Behind this hatch are six buttons that each free one of a robot's brakes. It stays shut in normal work and comes off only when someone must move an axis by hand.

Each button lies in a 14 mm finger hole in the cast rear cover. Taking the middle of the group as datum, the holes are at −19, 0 and +19 mm across and at ±10 mm up and down. A flat rubber gasket, 2 mm thick, goes under the hatch; its opening is 56 × 37 mm, and it should be squeezed to about 1.6 mm.

Keep within 53 mm of the datum sideways and 38 mm up and down, because sockets and the cover's edge lie beyond. Opening it must take a tool. Coolant and wash-down reach it, to IP67. 2,000 a year.

A flat lid is enough here, so it is cut by laser from 3 mm DC01 sheet, tumbled to take the edges off, and painted against coolant.

It measures 82 × 60 mm with 12 mm corners. That leaves a gasket band 13 mm wide at the sides and 11.5 mm above and below the opening, and stays well inside the room allowed.

Six M4 screws hold it: four at (±35, ±17) mm and two at (0, ±24) mm. No two neighbours are more than 36 mm apart, so the thin sheet presses the gasket evenly instead of bowing between them. All six pass through the gasket's band, outside the opening, with their centres 6 mm from the nearest edge. Their threads run right through the cover's wall, and the gasket can't stop water that creeps in under a screw's head. So the screws go in with removable thread sealant, put on afresh each time the hatch is shut.

Screws rather than a latch mean that nobody frees a brake without a tool.

CAD program (CadQuery, mm):

```python
"""Brake hatch. The datum, the middle of the buttons, lies at x = -104, y = 66, with y up; z = 0 is the outer face, and z = 3 lies on the gasket."""

import cadquery as cq

CLEAR = {3: 3.4, 4: 4.5, 5: 5.5, 6: 6.6, 8: 9, 16: 18}

HATCH = (-104, 66)

# it is unscrewed to free a brake by hand
result = (
    cq.Workplane("XY", origin=(*HATCH, 0))
    .box(82, 60, 3, centered=(True, True, False))
    .edges("|Z")
    .fillet(12)
    .cut(
        cq.Workplane("XY", origin=(*HATCH, 0))
        .rarray(70, 34, 2, 2)
        .circle(CLEAR[4] / 2)
        .extrude(3)
    )
    .cut(
        cq.Workplane("XY", origin=(*HATCH, 0))
        .pushPoints([(0, dz) for dz in (-24, 24)])
        .circle(CLEAR[4] / 2)
        .extrude(3)
    )
)
```
